Beside each stile of a fixed ladder a climber needs something to hold. The stile is a 30 x 30 x 2 mm square tube, bent on a 90 mm radius; at the top it arches over and ends pointing down, 3,325 mm above the floor and 180 in front of its own upright part. The hand hold carries on from that end. Two cross ties join it to the stile, at heights of 3,325 and 2,070. The stile's foot is 285 above the floor. A climber pulls outward with 300 N, at 1.2 m above the floor or higher. The lower end must not snag clothing or slings. Two a ladder make 80 a year.

The hand rail continues the stile, so it is the same 30 x 30 x 2 tube in S235, butt-welded to the stile's end. The two then read as one tube, with no step under the hand.

It runs straight down, 180 mm from the stile, so a hand passes behind it. Low down, from a knee 540 above the floor, it turns back to the stile's face, which its middle meets at 324. There it is cut to fit and welded, so no open end points at a passer-by. That single bend uses the stile's 90 mm radius and the same former.

The weld is there because a free end would snag. If it stopped 8 mm short of the face, cloth or a thin sling could ride up into the gap, and a pull of 300 N at 1.2 m would swing the end out by up to about 60 mm and let it spring back. With the knee 50 mm lower, the rail's middle would come to the face at 274, below the stile's foot.

Below the lower tie the rail is held at both ends, 1,746 mm apart. A pull of 300 N at 1.2 m comes at the middle: at most 131 N m over 1.86 cm³, or 70 N/mm², with up to about 6 mm of give in the rail itself. Hanging free from the tie, it would have 261 N m, 140 N/mm² and up to about 27 mm. The same pull at the very bottom would bend a free rail, with 531 N m or 285 N/mm². Through the weld the stile takes it, 846 mm below its lower stay: 254 N m, or about 136 N/mm², against the 235 at which S235 yields.

The part in CadQuery (millimetres):

```python
"""Ladder hand rail. The origin is the middle of its upper end, 3,325 above the floor; +Y runs down, and the stile's upright part lies toward -X."""

import math
import cadquery as cq

TUBE_WALL = 2
LADDER_TUBE = 30
LADDER_R = 90
LADDER_LOW = 285
LADDER_KNEE = 540
TIE_ZS = (2070, 3325)
LADDER_KICK = 2 * LADDER_R  # the line runs on to the stile's middle, and the tube is cut at the stile's face
HAND_RAIL_LINE = [(0, 0), (0, TIE_ZS[1] - LADDER_KNEE), (-LADDER_KICK, TIE_ZS[1] - LADDER_LOW - 19)]

top, knee, foot = HAND_RAIL_LINE

# The bend at the knee: the angle turned, and how far from the corner its arc starts and ends
turn = math.atan2(knee[0] - foot[0], foot[1] - knee[1])
back = LADDER_R * math.tan(turn / 2)

path = (
    cq.Workplane("XY")
    .moveTo(*top)
    .lineTo(knee[0], knee[1] - back)
    .threePointArc(
        (knee[0] - LADDER_R * (1 - math.cos(turn / 2)), knee[1] - back + LADDER_R * math.sin(turn / 2)),
        (knee[0] - back * math.sin(turn), knee[1] + back * math.cos(turn)),
    )
    .lineTo(*foot)
    .wire()
)

bore = (
    cq.Sketch()
    .rect(LADDER_TUBE - 2 * TUBE_WALL, LADDER_TUBE - 2 * TUBE_WALL)
    .vertices()
    .fillet(0.5 * TUBE_WALL)
    .reset()
)
profile = (
    cq.Sketch()
    .rect(LADDER_TUBE, LADDER_TUBE)
    .vertices()
    .fillet(1.5 * TUBE_WALL)
    .reset()
    .face(bore, mode="s")
)

stile = cq.Workplane("ZX").placeSketch(profile).sweep(path)

# flush with the stile's face, where it is welded
beyond = (
    cq.Workplane("YZ", origin=(LADDER_TUBE / 2 - LADDER_KICK, foot[1], 0))
    .rect(10 * LADDER_TUBE, 2 * LADDER_TUBE)
    .extrude(-2 * LADDER_TUBE)
)

result = stile.cut(beyond)
```
